A toy vacuum's fan draws about 1 litre of air a second from a lift-out bin, and this part leads the air to the fan and forms the floor under it. From the fan's axis and the toy's floor, the bin's axis is at y −110 and its wall's radius about 48.5 mm; its outlet, seen from the fan, is about 26 mm wide, from z 17 to 31. The chassis floor, z 8, lies flat beneath, with bosses at (21, −35), (−33, 5) and (15, 26.5) that end at z 23, 5.5 mm across there, for 2.6 mm tapping screws. A 42 mm impeller turns with its underside at z 25.8. Over it a spiral housing, growing from 22.5 to 30 mm in radius with an outlet toward +x, stands at z 24.2. The outlet runs out to the toy's round shell, whose inner wall is about 108 mm in radius at this height, round an axis at (−40.15, −52.66). Children's fingers must not reach the impeller while the bin is out. We make 100,000 a year.

The chassis floor can serve as the duct's fourth side, so this part is an open channel turned down onto it, and it moulds in ABS without slides. The duct is 26 mm wide and 15 mm high; at 1 litre a second the air moves at about 2.6 m/s. At the bin its roof rises to z 31.4, to take in the outlet's full height, and its end follows the bin's curve with a gap of 0.4 mm. That leaks a little, but the bin lifts out without rubbing a seal.

Four upright bars cross the mouth with gaps under 5 mm, which keeps fingers out.

The plate above, 1.2 mm thick, has a 24 mm eye under the impeller and follows the spiral's outline. Its middle is raised by 0.6 mm, which locates the housing and stays 1 mm below the impeller. Three ears, with sockets that fit over the chassis bosses, take screws that clamp base and housing together.

The part in CadQuery (millimetres):

```python
"""Fan base."""

import math
import cadquery as cq

CENTRE = [(0, 0)]
WALL = 1.8
THIN = 1.6
DRAFT, BORE_DRAFT = 1, 0.6  # upright walls lean so that they leave the mould
CLEAR_D = 2.9
EAR_D, SPIGOT, SPIGOT_D = 8.4, 1, 5.8  # each boss enters a socket in the piece that it carries
DRUM_R, SKIRT_Z, SHOULDER_Z = 110, 6, 58
BAY_Y = -70
BIN_R = 48.4
SCREEN_Z = (17, 31)
FLOOR_Z = 8
LAP_GAP = 0.15
FAN_ANGLE, FAN_REACH = 35, 110
DUCT_W = 26
DUCT_Z = 23
EYE_D = 24
SCROLL_Z = 24.2
MOUTH_Z, MOUTH_L = SCREEN_Z[1] + 0.4, 10  # the duct's mouth rises over the bin's outlet
SCROLL_R, OUTLET_W = (22.5, 24, 26, 28, 30), 16
FLARE_X = 28
OUTLET_X = 70
OUTLET_Y = (-36, 2)
FAN_EARS = [(21, -35), (-33, 5), (15, 26.5)]
GUARD_BARS = 4


def lean(height, draft=DRAFT):
    return abs(height) * math.tan(math.radians(draft))


BAY = cq.Location((0, BAY_Y, 0))
TO_FAN = cq.Location((0, 0, 0), (0, 0, 1), -FAN_ANGLE)
FAN = BAY * TO_FAN * cq.Location((0, FAN_REACH, 0))


def post(d, root, tip, places=CENTRE, draft=DRAFT):
    """Round posts or bores, d across at the tip and wider toward the root."""
    height = abs(tip - root)
    points = cq.Workplane("XY", origin=(0, 0, min(root, tip))).pushPoints(places)
    if not draft:
        return points.circle(d / 2).extrude(height)
    radii = (d / 2 + lean(height, draft), d / 2)
    cone = cq.Solid.makeCone(*(radii if tip > root else radii[::-1]), height)
    return points.eachpoint(lambda loc: cone.moved(loc))


def oblong(w, l, places, root, tip, draft=DRAFT):
    """Rectangles at the root, drawn to the tip and narrower there."""
    return (
        cq.Workplane("XY", origin=(0, 0, root))
        .pushPoints(places)
        .rect(w, l)
        .extrude(tip - root, taper=draft)
    )


def channel(w, l, root, tip):
    """A round-ended duct that runs l from the eye toward the bin."""
    return (
        cq.Workplane("XY", origin=(0, 0, root))
        .moveTo(w / 2, 0)
        .threePointArc((0, w / 2), (-w / 2, 0))
        .lineTo(-w / 2, -l)
        .lineTo(w / 2, -l)
        .close()
        .extrude(tip - root, taper=DRAFT)
    )


def scroll(out, low, high):
    """The spiral and its flared outlet, grown by out."""
    tongue, east, north, west, south = (r + out for r in SCROLL_R)
    lip_y = OUTLET_W - SCROLL_R[-1] + out
    lip = (math.sqrt(tongue ** 2 - lip_y ** 2), lip_y)
    return (
        cq.Workplane("XY", origin=(0, 0, low))
        .moveTo(*lip)
        .threePointArc((east, 0), (0, north))
        .threePointArc((-west, 0), (0, -south))
        .lineTo(FLARE_X, -south)
        .lineTo(OUTLET_X, OUTLET_Y[0] - out)
        .lineTo(OUTLET_X, OUTLET_Y[1] + out)
        .lineTo(FLARE_X, lip_y)
        .close()
        .extrude(high - low)
        .edges("|Z")
        .edges(cq.selectors.NearestToPointSelector((*lip, (low + high) / 2)))
        .fillet(3.4 - out)
    )


def outlet_end():
    """The outlet ends 0.5 short of the shell's wall."""
    drum = FAN.inverse.toTuple()[0][:2]
    return post(2 * (DRUM_R - WALL - 0.5 - lean(SHOULDER_Z - SKIRT_Z)), 0, SHOULDER_Z, [drum])


def ears(places, low, high):
    """Lugs that reach from their screws 10 inward, toward the origin."""
    lugs = post(EAR_D, low, high, places, 0)
    for x, y in places:
        lug = oblong(10, EAR_D - 1, [(math.hypot(x, y) - 5, 0)], low, high, 0)
        lugs = lugs.union(lug.rotate((0, 0, 0), (0, 0, 1), math.degrees(math.atan2(y, x))))
    return lugs


def duct_mouth():
    """The duct ends just short of the bin's wall."""
    return post(2 * (BIN_R + 0.4), MOUTH_Z + 2, FLOOR_Z - 1, [(0, -FAN_REACH)])


length, back = FAN_REACH - BIN_R + 8, BIN_R + MOUTH_L - FAN_REACH
base = (
    channel(DUCT_W + 2 * WALL, length, SCROLL_Z, FLOOR_Z)
    .union(oblong(DUCT_W + 2 * WALL, 20, [(0, back + THIN - 10)], SCROLL_Z, MOUTH_Z + 1.4))
    .union(scroll(THIN, DUCT_Z, SCROLL_Z))
    .union(scroll(-LAP_GAP, SCROLL_Z, SCROLL_Z + 0.6))
    .union(ears(FAN_EARS, DUCT_Z, SCROLL_Z))
    .union(post(EAR_D, DUCT_Z - SPIGOT, DUCT_Z, FAN_EARS, 0))
    .cut(channel(DUCT_W, length + 2, FLOOR_Z, DUCT_Z))
    .cut(oblong(DUCT_W - 2 * lean(DUCT_Z - FLOOR_Z), 20, [(0, back - 10)], DUCT_Z, MOUTH_Z))
    .cut(duct_mouth())
    .intersect(outlet_end())
)

# keep fingers from the impeller while the bin is out
bars = [(DUCT_W * ((k + 1) / (GUARD_BARS + 1) - 0.5), back - 3.5) for k in range(GUARD_BARS)]
base = base.union(oblong(1.5, 8, bars, MOUTH_Z, FLOOR_Z + 0.5, BORE_DRAFT))

base = base.cut(post(EYE_D, DUCT_Z, SCROLL_Z + 1, draft=0))

# where the bosses seat: their sockets and the screws' holes
base = base.cut(post(SPIGOT_D, DUCT_Z - SPIGOT, DUCT_Z, FAN_EARS, 12))
base = base.cut(post(CLEAR_D, DUCT_Z, DUCT_Z + THIN, FAN_EARS, 0))

result = base
```
